Two water tanks in a cleaning robot, one clean and one dirty, need the same hand-removed closure: 4,000 a year. The plastic neck is 114 mm across at its rounded rim, widens by 2 degrees a side downward and has a 100 mm mouth. Only 15 mm of it stand free above a rubber seal, and the machine's lid closes 24 mm above the rim. A pump draws up to 1.5 l/min from the clean tank. The dock refills that tank through a valve with the cap on, and the tank has no other opening for its air. A fan holds the dirty one under suction of up to 12 kPa through a hose of 22 mm bore. Wet hands and mild detergent are usual, and a dropped cap must not break.

A stretch fit needs no thread on a neck this wide, where a moulded thread would be hard to hold true. I mould the cap in TPE with an inside diameter of 112.4 mm at the top, so it stretches by 1.6 mm over the neck and seals. The skirt is about 2.8 mm thick and reaches 12.5 mm down, clear of the rubber seal.

A rib 3 mm thick and 9.5 mm high gives fingers a grip. Its top is 12 mm above the rim, half the height under the lid.

A 2 mm vent lets air in as the pump draws water, and out as the dock refills the tank. At 1.5 l/min the air needs about 0.1 kPa to pass, which pushes the cap up with 1 N. At 6 l/min it would need 1.7 kPa, and 17 N could push off a cap that only its stretch holds. The dock's flow must therefore be limited to 1.5 l/min. On the dirty tank the vent leaks, but 3 mm² against the hose's 380 mm² is under 1%, which I accept for having one cap. The top is only 2.5 mm of soft material, so suction will dish it; whether the rim stays tight at 12 kPa is to be tested.

The part in CadQuery (millimetres):

```python
"""Tank cap."""

import math
import cadquery as cq

DRAFT = 1
NECK_D = 114


def lean(height, angle=DRAFT):
    return height * math.tan(math.radians(angle))


def upright(foot, top, side, thick):
    """A rib with draft on its flanks, thick at its foot; side is its solid outline in (x, z)."""
    slim = lean(abs(top - foot), 0.6)
    flanks = (
        cq.Workplane("YZ")
        .polyline([(-thick / 2, foot), (thick / 2, foot), (thick / 2 - slim, top), (-thick / 2 + slim, top)])
        .close()
        .extrude(80, both=True)
    )
    return side.intersect(flanks)


# stretches over the neck
outer_r = (NECK_D + 4) / 2
inner_r = (NECK_D - 1.6) / 2
cap = (
    cq.Workplane("XZ")
    .polyline([
        (0, 0),
        (inner_r, 0),
        (inner_r + lean(12.5, 2), -12.5),
        (outer_r + lean(15), -12.5),
        (outer_r, 2.5),
        (0, 2.5),
    ])
    .close()
    .revolve(360, (0, 0, 0), (0, 1, 0))
)

# a small vent
cap = cap.cut(cq.Workplane("XY").center(0, 10).circle(1).extrude(3))

# grip
side = (
    cq.Workplane("XZ")
    .polyline([(-28, 2), (28, 2), (24, 12), (-24, 12)])
    .close()
    .extrude(3, both=True)
    .faces(">Z")
    .edges("|Y")
    .fillet(3)
)
cap = cap.union(upright(2, 12, side, 3))

result = cap
```
